A helicopter's round tail boom, 110 mm outside with a wall of only 1.5 mm, must carry a fin below and an antenna plate above without being drilled for them. Measured from the boom's axis, the fin is a 3 mm plate on the vertical middle plane, with its top edge 62 mm down and a 5.5 mm hole 72 mm down; the antenna plate's underside lies 64 mm up, with holes for M4 screws 14 mm to each side. Side wind at 80 km/h puts about 18 N on the fin, which two such holders share. They live outdoors, and 40 are needed a year.

Holes would weaken a 1.5 mm tube, so the holder grips it by friction. It is a slit ring, 14 mm wide, bored 110.06 mm so that it slides on and closes with little bending.

One M5 screw does two jobs. It passes the fin, then a plain ear, then the 4.4 mm slit, and pulls on a thread in the far ear. So it pinches the ring and holds the fin at once. The near ear starts 1.5 mm off the middle plane, which puts the 3 mm fin exactly on it. The threaded ear is 10.1 mm thick, twice the screw's diameter.

On top, a flat pad 40 mm wide rises to 64 mm and takes two M4 threads for the antenna plate, which only the rear one of the two holders carries.

The profile is the same through its whole width, so it is milled from 6061 plate. Inner corners have a 2.2 mm radius for the cutter. Black anodising protects it outdoors.

The model, in build123d:

```python
"""Tail band. Its pinch screw also holds the fin."""

import math
from collections import namedtuple
from build123d import *

X, Y, Z = Vector(1, 0, 0), Vector(0, 1, 0), Vector(0, 0, 1)
SIDES = (-1, 1)  # right, left
DRIVE_Z = 748
BOOM_D = 110
Hole = namedtuple("Hole", "at along d depth kind", defaults=["drill"])  # kind: drill, ream, tap (blind) or tap through
THREAD_PITCH = {3: 0.5, 4: 0.7, 5: 0.8, 6: 1, 8: 1.25, 10: 1.5, 12: 1.75, 14: 2}
CLEAR = {3: 3.4, 4: 4.5, 5: 5.5, 6: 6.6, 8: 9, 10: 11, 12: 13}


def spot(origin, axis=Z, across=None):
    """The place whose z runs along axis, and whose x points across."""
    axis = Vector(axis).normalized()
    across = Vector(across) if across is not None else X if abs(axis.X) < 0.9 else Y
    return Plane(Vector(origin), (across - axis * across.dot(axis)).normalized(), axis).location


def rounded(points, plane=Plane.XY):
    """A face through (u, v); a third number is the corner's radius, as far as it fits."""
    marks = []
    for before, here, after in zip(points[-1:] + points, points, points[1:] + points):
        p, a, b = Vector(*here[:2]), Vector(*before[:2]) - Vector(*here[:2]), Vector(*after[:2]) - Vector(*here[:2])
        half = math.radians(a.get_angle(b)) / 2
        if len(here) < 3 or half > 1.565:
            marks.append([p])
            continue
        room = [v.length * (0.48 if len(q) > 2 else 0.95) for v, q in ((a, before), (b, after))]
        back = min(here[2] / math.tan(half), *room)
        r, inward = back * math.tan(half), (a.normalized() + b.normalized()).normalized()
        marks.append([p + a.normalized() * back, p + inward * (r / math.sin(half) - r), p + b.normalized() * back])
    edges = []
    for mark, onward in zip(marks, marks[1:] + marks):
        edges += [Edge.make_three_point_arc(*mark)] if len(mark) > 1 else []
        edges.append(Edge.make_line(mark[-1], onward[0]))
    return plane.location * Face(Wire(edges))


def bore(holes):
    cutters = []
    for h in holes:
        plane = Plane(spot(Vector(h.at) - Vector(h.along).normalized(), h.along))
        cutter = Solid.make_cylinder(h.d / 2, h.depth + 1, plane)
        if h.kind == "tap":
            cutter += Solid.make_cylinder((h.d - THREAD_PITCH[h.d]) / 2, h.depth + 1 + 2 * THREAD_PITCH[h.d], plane)
        cutters.append(cutter)
    add(cutters, mode=Mode.SUBTRACT)


def oblong(x, y, r):
    return [(x[0], y[0], r), (x[1], y[0], r), (x[1], y[1], r), (x[0], y[1], r)]


TAIL_TOP = DRIVE_Z + 64
FIN_SCREW_Z = 676
BAND_T, BAND_EARS, BAND_PAD = 14, (1.5, 8.5, 12.9, 23), TAIL_TOP - DRIVE_Z
BAND_HOLES = ([Hole((BAND_EARS[0], FIN_SCREW_Z - DRIVE_Z, 0), X, CLEAR[5], 8), Hole((BAND_EARS[2], FIN_SCREW_Z - DRIVE_Z, 0), X, 5, 11, "tap through")]
              + [Hole((side * 14, BAND_PAD, 0), -Y, 4, 12, "tap through") for side in SIDES])

with BuildPart() as band:
    with BuildSketch(Plane.XY.offset(-BAND_T / 2)):
        Circle(BOOM_D / 2 + 4)
        add(rounded(oblong((-20, 20), (45, BAND_PAD), 2)))
        add(rounded(oblong((BAND_EARS[0], BAND_EARS[3]), (FIN_SCREW_Z - DRIVE_Z - 7, -50), 1)))
        offset(amount=2.2)
        offset(amount=-2.2)
        Circle(BOOM_D / 2 + 0.03, mode=Mode.SUBTRACT)
        with Locations(((BAND_EARS[1] + BAND_EARS[2]) / 2, -65)):
            Rectangle(BAND_EARS[2] - BAND_EARS[1], 40, mode=Mode.SUBTRACT)
    extrude(amount=BAND_T)
    bore(BAND_HOLES)

result = band.part
```
